Under a drone's left wing hangs a rotor on a pylon. We need the tip-side half of the cover for both, split on the upright plane through the rotor's axis. Datum is that axis at the motor's rear mounting face. Distances run aft and up.

The motor is 112 mm across and ends 12 aft. Behind it a mounting ring of 110 mm diameter, from 13 to 21 aft, is there to bond to. An 18 mm tube climbs from the datum to a point 269 aft and 175 up, in a sleeve 23 mm wide. The wing's underside comes down from 158 mm up at 150 aft to 146 at 220, and is 141 to 146 mm up between 220 and 440 aft.

A motor controller lies 26 to 92 aft, within 41 mm of the axis, followed by a coil of leads about 55 mm across, centred 124 aft. Both are cooled by air that the rotor draws forward from the rear. Only air loads act, at about 16 m/s in cruise and up to 28 m/s in the rotor's wash at full power. Twelve a year.

This is a light shell with a double curve and almost no load. I form it from 1.2 mm ASA sheet over a plug, which leaves a wall of about 0.9 mm. Split on its plane of symmetry, the half has no undercut and lifts straight off. A plug is cheap enough for twelve a year.

The front edge starts at 12.3 mm, flush with the motor, and laps over the mounting ring for its bond. From there the nacelle tapers to a point 224 mm aft. The pylon is about 35 mm wide inside at its slimmest, enough for the sleeve, and thickens where it runs into the nacelle.

After forming, a router cuts the foot to the wing's curve and leaves a small notch at its trailing end. It also opens the air inlet on the upper side of the tail, from 185 mm aft. That is behind both coil and controller, so the air passes both on its way to the motor.

The model, in build123d:

```python
"""Left lower outer fairing: x aft and y up from the datum, z toward the wing's tip.

The tables below keep the aircraft's axes: x toward the tip, y aft, z up. A pylon's heights count from the wing's middle plane toward the rotor.
"""

import functools
import math
from build123d import *

def sin(degrees):
    return math.sin(math.radians(degrees))


def cos(degrees):
    return math.cos(math.radians(degrees))


def tan(degrees):
    return math.tan(math.radians(degrees))


LEAD_Y, LEAD_SWEEP = 445, 25
TRAIL_Y, TRAIL_SWEEP = 1412, 15
WING_DEPTH = 0.048  # half the thickness, as a share of the chord
WING_BLEND = 0.92
WING_SKIN = 0.6
BOND = 0.12  # epoxy between a skin and what lies under it
SEAM = 0.18  # between two skins
BODY_LEAN, BODY_FULLNESS = 0.05, 0.13
ROTORS = {"upper": (740, 645, 215, 936), "lower": (1344, 946, 175, 1215)}
PYLON_ROWS = {"upper": [(12, 834, 1075, 42), (45, 806, 1024, 38), (80, 777, 969, 35), (110, 750, 921, 34), (135, 720, 884, 36), (157, 688, 850, 43), (192, 664, 801, 60)],
              "lower": [(6, 1104, 1384, 42), (35, 1085, 1333, 38), (65, 1062, 1279, 36), (90, 1037, 1233, 36), (110, 1008, 1196, 41), (130, 976, 1160, 51), (155, 961, 1112, 60)]}  # height, nose, tail, thickness
NACELLE_WALL = 0.9
NACELLE_TAIL = [(12.3, 56), (50, 53), (100, 45), (150, 34), (192, 21), (216, 10), (224, 0)]  # y from the motor's base, radius
NACELLE_INLET = [(185, 27, 3.5), (197, 3, 8), (235, 3, 3.5), (235, 27, 3.5)]  # cooling air enters on top of the tail: y from the motor's base, z from its axis, corner radius
PYLON_NOTCH = (30, 8)  # at the trailing edge's foot


def block(xs, ys, zs):
    return Solid.make_box(abs(xs[1] - xs[0]), abs(ys[1] - ys[0]), abs(zs[1] - zs[0]), Plane((min(xs), min(ys), min(zs))))


def rounded(corners):
    """A face through corners (x, y) or (x, y, radius), whichever way round they run."""
    points, ends, edges = [Vector(c[0], c[1]) for c in corners], [], []
    for k, p in enumerate(points):
        radius = corners[k][2] if len(corners[k]) > 2 else 0
        back, on = (points[k - 1] - p).normalized(), (points[(k + 1) % len(points)] - p).normalized()
        half = back.get_angle(on) / 2
        ends.append((p + back * (radius / tan(half)), p + on * (radius / tan(half))))
        if radius:
            edges.append(Edge.make_three_point_arc(ends[k][0], p + (back + on).normalized() * (radius / sin(half) - radius), ends[k][1]))
    edges += [Edge.make_line(ends[k - 1][1], ends[k][0]) for k in range(len(points))]
    face = Face(Wire(edges))
    return face if face.normal_at().Z > 0 else -face


def lead(x):
    return LEAD_Y + x * tan(LEAD_SWEEP)


def trail(x):
    return TRAIL_Y + x * tan(TRAIL_SWEEP)


def fullness(s, blend):
    """A section's depth at the share s of its chord: the body's oval, blended with a four-digit NACA section."""
    oval = 2 * math.sqrt(max(s * (1 - s), 0)) * (1 + (1 - blend) * (BODY_LEAN * (1 - 2 * s) + BODY_FULLNESS * (1 - 2 * s) ** 2))
    foil = 10 * (0.2969 * math.sqrt(max(s, 0)) - 0.126 * s - 0.3516 * s ** 2 + 0.2843 * s ** 3 - 0.1036 * s ** 4)
    return (1 - blend) * oval + blend * foil


def wing_row(x):
    return x, lead(x), trail(x), WING_DEPTH * (trail(x) - lead(x)), WING_BLEND


def wing_depth(x, y):
    _, nose, tail, depth, blend = wing_row(x)
    return depth * fullness((y - nose) / (tail - nose), blend)


def meets(solid, origin, way):
    """Where a ray leaves the solid: the point, and the surface's normal there."""
    origin, way = Vector(origin), Vector(way)
    return max(solid.find_intersection_points(Axis(origin, way)), key=lambda hit: (hit[0] - origin).dot(way))


def ogive(profile, wall=0, lead=0):
    """A solid of revolution about z through (z, radius) points, the last on the axis; with wall, the room inside; lead runs it on as a cylinder."""
    points = [Vector(r, 0, z) for z, r in profile]
    ways = [Vector(0, 0, 1), *((b - a).normalized() for a, b in zip(points, points[2:])), Vector(-1, 0, 0)]
    points = [p + Vector(-w.Z, 0, w.X) * wall for p, w in zip(points, ways)]
    foot = [Vector(r, 0, points[0].Z - lead) for r in (0, points[0].X)[:1 + bool(lead)]]
    outline = Wire([Edge.make_spline(points, [ways[0], ways[-1]]), *Wire.make_polygon([points[-1], *foot, points[0]], close=False).edges()])
    return Solid.revolve(Face(outline), 360, Axis.Z)


def pylon_body(which, offset=0):
    """The inside of a pylon, or what lies offset beyond it: x aft from the motor's base, y away from the wing."""
    _, base, height, _ = ROTORS[which]
    net, wires = [], []
    for h, nose, tail, thick in PYLON_ROWS[which]:
        shares = [(1 - cos(a)) / 2 for a in range(0, 181, 18)]
        side = [Vector(nose - base + (tail - nose) * s, h - height, thick / 2 * fullness(s, 0.7) * (0 < s < 1)) for s in shares]
        net.append([*side[::-1], *(Vector(p.X, p.Y, -p.Z) for p in side[1:-1])])
    for i, ring in enumerate(net):
        normals = [(net[min(i + 1, len(net) - 1)][k] - net[max(i - 1, 0)][k]).cross(ring[(k + 1) % 20] - ring[k - 1]).normalized() for k in range(20)]
        points = [p + Vector(n.X, 0, n.Z) * (offset / (1 - n.Y ** 2)) for p, n in zip(ring, normals)]
        wires.append(Wire([Edge.make_spline(points, periodic=True, parameters=list(range(21)))]))
    return Solid.make_loft(wires)


@functools.cache
def nacelle_body(which, offset=0):
    return ogive(NACELLE_TAIL, NACELLE_WALL - offset, lead=6).rotate(Axis.Y, 90).fuse(pylon_body(which, offset))


@functools.cache
def pylon_foot(which, side):
    """What is cut off a fairing so that it stands on the wing; side is +1 toward the tip."""
    x, base, height, _ = ROTORS[which]
    _, nose, tail, _ = PYLON_ROWS[which][0]
    body, points = pylon_body(which, NACELLE_WALL / 2), []
    for y in range(nose - 26, tail + 20, 15):
        rays = [Axis((y + dy - base, wing_depth(x, y) + 1 - height, 0), (0, 0, 1)) for dy in (-14, 14)]
        halves = [max([hit[0].Z for hit in body.find_intersection_points(ray)], default=0) for ray in rays]
        points.append(Vector(y - base, max(wing_depth(x + side * half, y) for half in halves) + WING_SKIN + 2 * BOND - height))
    curve = Edge.make_spline(points)
    foot = Face(Wire([curve, *Wire.make_polygon([curve @ 1, ((curve @ 1).X, -height - 12), ((curve @ 0).X, -height - 12), curve @ 0], close=False).edges()]))
    level = wing_depth(x, PYLON_ROWS[which][1][2])
    heel = meets(body, (PYLON_ROWS[which][1][1] + 50 - base, level - height, 0.01), (1, 0, 0))[0]
    notch = rounded([(heel.X + dx, heel.Y + dy, 3.5) for dx, dy in ((-PYLON_NOTCH[0], -20), (-PYLON_NOTCH[0], PYLON_NOTCH[1]), (12, PYLON_NOTCH[1]), (12, -20))])
    return (foot if foot.normal_at().Z > 0 else -foot).fuse(notch).face()


def nacelle_inlet(which):
    return rounded([(y, z if which == "upper" else -z, r) for y, z, r in NACELLE_INLET])


@functools.cache
def fairing(which, side):
    """Half of a nacelle and its pylon, open toward -z."""
    with BuildPart() as half:
        add(nacelle_body(which, NACELLE_WALL))
        add(block((NACELLE_TAIL[0][0], 500), (-250, 60), (SEAM / 2, 60)), mode=Mode.INTERSECT)
        add(nacelle_body(which), mode=Mode.SUBTRACT)
        extrude([pylon_foot(which, side), nacelle_inlet(which)], 60, dir=(0, 0, 1), mode=Mode.SUBTRACT)
    return half.part


shape = fairing("lower", 1)
plane = Plane.XZ

with BuildPart() as other:
    add(shape)
    mirror(about=plane, mode=Mode.REPLACE)

result = other.part
```
